Low along each flank of a demolition robot we want a band that takes knocks from walls and rubble and holds the lower edges of the plastic covers. One drawing should serve both sides; 300 a year.

Measure x from the machine's middle, forward, and height from the band's lower edge, level with the underside of the side tray. The tray reaches from x -572 to 518, and its outer edge lies 1 mm behind the band. Three tabs on it, leaning 3° inward, have M8 threads at x -554, 185 and 325, height 28. The side cover ends at x 344 and its edge hangs at height 68 as far as x 275, from where it rises in a straight line to height 103.5 at x 344; M6 screws at x -490, -115 and 260, height 83. The nose cover starts at x 346 and hangs to height 2; M6 screws at x 375 and 465, height 46. The nose begins to curve inward at about x 516.

Knocks should be stopped by steel: bare below the side cover, and as a backing behind the nose cover. A flat 5 mm plate in S235 is cheap to replace when bent. Alone it would be too weak to bridge the 739 mm between the rear and middle tabs: as a simple beam 106 mm high it yields under 4 × 235 × (106 × 5² / 6) / 739 = 560 N in the middle. But the tray's edge, 1 mm behind, backs it low down over its whole length; a hard knock higher up can still bend it. It is laser-cut with no bends, as the tabs already give the 3° lean. Turned over, the same plate fits the other flank.

Three 9 mm holes take the M8 screws into the tabs. The five cover screws thread into the plate itself, five turns for an M6, so a cover comes off without anyone holding a nut behind it.

Behind the side cover the band is 106 mm high, which gives 38 mm of overlap as far as x 275. From there the cover's edge rises and leaves 2.5 mm at x 344, so the band keeps its full height past the seam. In front of x 355 it slopes down to 66 mm at its end, as the nose covers it there. It stops at x 490, before the nose curves inward. The rear upper corner is cut off at a slant.

The part in FreeCAD (millimetres):

```python
"""Side band."""

import math
import FreeCAD as App
import Part
from FreeCAD import Vector

CLEAR = {3: 3.4, 4: 4.5, 5: 5.5, 6: 6.6, 8: 9, 10: 11, 12: 13.5, 16: 17.5}
TRAY_TOP = 360
TRAY_T = 6
TRAY_ENDS = (-572, 518)
SKIRT_LEAN = 3
BAND_T = 5
BAND_FRONT = 490
BAND_TOP = 460
BAND_BOLTS = [(x, 382) for x in (-554, 185, 325)]
COVER_SEAM = 345
COVER_BOLTS, NOSE_BOLTS = [(x, 437) for x in (-490, -115, 260)], [(375, 400), (465, 400)]


def eased(points, radii):
    """A wire through points, each corner rounded by its radius."""
    points, ends, edges = [Vector(*p) for p in points], [], []
    for k, (p, r) in enumerate(zip(points, radii)):
        a = (points[k - 1] - p).normalize()
        b = (points[(k + 1) % len(points)] - p).normalize()
        half = a.getAngle(b) / 2
        back = r / math.tan(half)
        middle = p + (a + b).normalize() * (r / math.sin(half) - r)
        ends.append((p + a * back, middle, p + b * back))
    for k, (start, middle, end) in enumerate(ends):
        if radii[k]:
            edges.append(Part.Arc(start, middle, end).toShape())
        following = ends[(k + 1) % len(ends)][0]
        if (following - end).Length > 1e-6:
            edges.append(Part.LineSegment(end, following).toShape())
    return Part.Wire(edges)


def outline(*corners):
    """A face from corners (x, y) or (x, y, radius)."""
    return Part.Face(eased([c[:2] for c in corners], [c[2] if len(c) > 2 else 0 for c in corners]))


def discs(d, *centres):
    return [Part.Face(Part.Wire(Part.makeCircle(d / 2, Vector(*c)))) for c in centres]


def plate(face, thick, *openings):
    up = Vector(0, 0, thick)
    part = face.extrude(up)
    for opening in openings:
        part = part.cut([disc.extrude(up) for disc in opening])
    return part


def make_side_band():
    x0, low = TRAY_ENDS[0], TRAY_TOP - TRAY_T

    def sloped(*spots):
        return [(x, (z - low) / math.cos(math.radians(SKIRT_LEAN)), *r) for x, z, *r in spots]

    face = outline(*sloped(
        (x0, low, 4),
        (BAND_FRONT, low, 4),
        (BAND_FRONT, 420, 6),
        (COVER_SEAM + 10, BAND_TOP, 6),
        (x0 + 46, BAND_TOP, 6),
        (x0, 398, 6),
    ))
    return plate(face, BAND_T, discs(CLEAR[8], *sloped(*BAND_BOLTS)), discs(6, *sloped(*COVER_BOLTS, *NOSE_BOLTS)))


result = make_side_band()
Part.show(result)
```
